A drilling rig runs on two track frames. This piece closes the top of a frame and ties its walls together. One version must fit both frames.

Datum: midway between the wheel axles, in the track's middle plane; x forward, y left.

- Side walls: inner faces at y = ±85. Rear end plate: front face at x = -520.
- A cross wall at x = 215 to 235 meets it from below at height 86. It takes 30 kN, rearward, from the track's recoil spring.
- The track's guide lugs pass above at height 106.
- Front wheel: axle at x = 702, radius 128, rim 28 wide. It shifts fore and aft and must stay free.
- Pin ends with 38 mm washers, fitted from above: at (-75, -50) in the right frame, (-270, 50) in the left.
- Mud and stones; 50 a year.

The piece ties two walls and helps the cross wall to pass 30 kN rearward, so a flat S355 plate, cut and welded in, is enough. It is 170 wide, 1,256 long and 8 thick. Lying on the cross wall at height 86, it ends at 94 and leaves 12 mm under the track's lugs.

Both pin positions get a 46 mm hole, which passes the 38 mm washer. Each frame uses one of them, and the plate needs no left and right version. If the plate alone carried the spring, the section through a hole would see 30,000 / (124 x 8) = 30 MPa.

At the front a slot 90 wide is open to the end and starts at x = 565. At this height the wheel reaches back to x = 607, so it has 42 mm to move. The two tongues beside the slot stiffen the walls' edges as far as x = 736.

The part in build123d (millimetres):

```python
"""Frame top. x and y are as in the brief; z = 0 lies 258 below the wheel axles, so height 86 is z = 344."""

import math
from functools import cache
from build123d import *

SIDES = (-1, 1)  # right-hand (near) and left-hand side
FRAME_IN = 85
FRAME_TOP = 344
FRAME_REAR = -520
FRAME_FRONT = 796
YOKE_X = 535
WIDEN_X, WIDEN_LUG = {-1: -75, 1: -270}, 35
CUT = Mode.SUBTRACT


def outline(*corners, mode=Mode.ADD):
    """A closed outline. A corner's third number is its radius or, if negative, its chamfer."""
    points, runs = [Vector(c[0], c[1]) for c in corners], []
    for k, corner in enumerate(corners):
        here, size = points[k], corner[2] if len(corner) > 2 else 0
        back, on = (points[k - 1] - here).normalized(), (points[(k + 1) % len(points)] - here).normalized()
        half = math.radians(back.get_angle(on)) / 2
        leg = size / math.tan(half) if size > 0 else -size
        crown = [here + (back + on).normalized() * (size / math.sin(half) - size)] if size > 0 else []
        runs.append([here + back * leg, *crown, here + on * leg])
    edges = []
    for run, after in zip(runs, runs[1:] + runs[:1]):
        edges += [Edge.make_three_point_arc(*part) if len(part) == 3 else Edge.make_line(*part)
                  for part in (run, [run[-1], after[0]]) if (part[0] - part[-1]).length > 1e-6]
    add(Face(Wire(edges)), mode=mode)


def rect(x0, x1, y0, y1, r=0, mode=Mode.ADD):
    outline((x0, y0, r), (x1, y0, r), (x1, y1, r), (x0, y1, r), mode=mode)


def discs(d, *points, mode=Mode.ADD):
    with Locations(*points):
        Circle(d / 2, mode=mode)


def holes(d, *points):
    discs(d, *points, mode=CUT)


@cache
def make_frame_top():
    with BuildPart() as plate:
        with BuildSketch(Plane.XY.offset(FRAME_TOP)):
            rect(FRAME_REAR, FRAME_FRONT - 60, -FRAME_IN, FRAME_IN)
            rect(YOKE_X + 30, FRAME_FRONT, -45, 45, 15, CUT)
            holes(46, *[(WIDEN_X[s], s * (FRAME_IN - WIDEN_LUG)) for s in SIDES])
        extrude(amount=8)
    return plate.part


result = make_frame_top()
```
